- A wafer pod's body ends in a clear polycarbonate window. This part covers the window's edge and the joint behind it, and takes the knocks there.
- Origin: the plane of the body's rear edge, on the pod's centre line, 172 mm above the surface that it stands over. Rearward is positive.
- Body at that edge: 349 x 283 mm outside, centred 2 mm low.
- Window flange: 362 x 318 mm, corner radius 24, centred 2 mm low; its rear face is at 8.5 mm.
- Window's raised middle: 342 x 306 mm, corner radius 24, centred 7 mm low; it must show, and passes 14 mm.
- Room: 172 mm above and below the origin, 200 mm to each side.
- Washed in deionised water and dried; no loose fasteners near wafers.
- 1,000 a year.

A loose fastener is ruled out and the window is polycarbonate, so the frame is polycarbonate too and is welded on.

It is a shallow tray with a hole, 378 x 336 mm outside. Its rim reaches 8 mm forward of the body's edge and hides the joint. The opening leaves 0.3 mm round the window's raised middle.

The weld beads, 1.5 mm wide and 1 mm high, stand under the face and meet the window's flange at 8.5 mm. They run along both sides and the top, where the flange reaches about 10 mm under the frame. Along the bottom it reaches less than 1 mm, so there is no bead there.

The wall is 3.5 mm nearly throughout, so that it cools evenly. The rim has 1.5° of draft and the outer edge a 6 mm radius, which is kind to hands. With no undercut, the frame comes from a plain two-part mould. Shallow recesses, 1 mm deep, mark the face.

The model, in CadQuery:

```python
"""Rear frame."""

import math
import cadquery as cq

SHELL_T = 3.5
WELD_H = 1
REAR_FRAME, FRAME_H, BEZEL, BEZEL_AT = (378, 336, 30), 13, (342, 306, 24), [(0, -7)]
SIDES = (-1, 1)


def both(*points):
    """The points and their mirror images, left first."""
    return [(s * x, y) for s in SIDES for x, y in points]


def row(count, pitch):
    return [(k - (count - 1) / 2) * pitch for k in range(count)]


def grown(outline, by):
    return outline[0] + 2 * by, outline[1] + 2 * by, outline[2] + by


def rim(z, outline, edge):
    """A drafted block with rounded corners and a rounded top edge."""
    width, height, radius = outline
    profile = cq.Sketch().rect(width, height).vertices().fillet(radius)
    return (
        cq.Workplane("XY", origin=(0, 0, z))
        .placeSketch(profile)
        .extrude(8 + FRAME_H, taper=1.5)
        .faces(">Z")
        .edges()
        .fillet(edge)
    )


def pocket(z, outline, depth, at):
    """Rounded rectangles, extruded up from z at each point."""
    width, height, radius = outline
    return (
        cq.Workplane("XY", origin=(0, 0, z))
        .pushPoints(at)
        .rect(width, height)
        .extrude(depth)
        .edges("|Z")
        .fillet(radius)
    )


def bead(z, width, height, depth, at, draft):
    """Rectangles that narrow downwards from z at each point."""
    return (
        cq.Workplane("XY")
        .pushPoints(at)
        .rect(width, height)
        .extrude(depth, taper=draft)
        .mirror("XY")
        .translate((0, 0, z))
    )


inset = SHELL_T * math.tan(math.radians(45 - 1.5 / 2))

frame = (
    rim(-8, REAR_FRAME, 6)
    .cut(rim(-8 - SHELL_T, grown(REAR_FRAME, -inset), 6 - SHELL_T))
    .cut(pocket(FRAME_H - SHELL_T, grown(BEZEL, 0.3), SHELL_T, BEZEL_AT))
    .cut(pocket(FRAME_H - 1, (40, 9, 2), 1, [(x, 154) for x in row(5, 62)]))
    .cut(pocket(FRAME_H - 1, (6, 26, 2), 1, both((177, 70), (177, -115))))
    .cut(bead(FRAME_H, 20, 6, 1, both((REAR_FRAME[0] / 2 - 4, 114)), 20))
    .union(bead(FRAME_H - SHELL_T, 1.5, 260, WELD_H, both((176, 0)), 15))  # weld beads
    .union(bead(FRAME_H - SHELL_T, 300, 1.5, WELD_H, [(0, 152)], 15))
)

result = frame
```
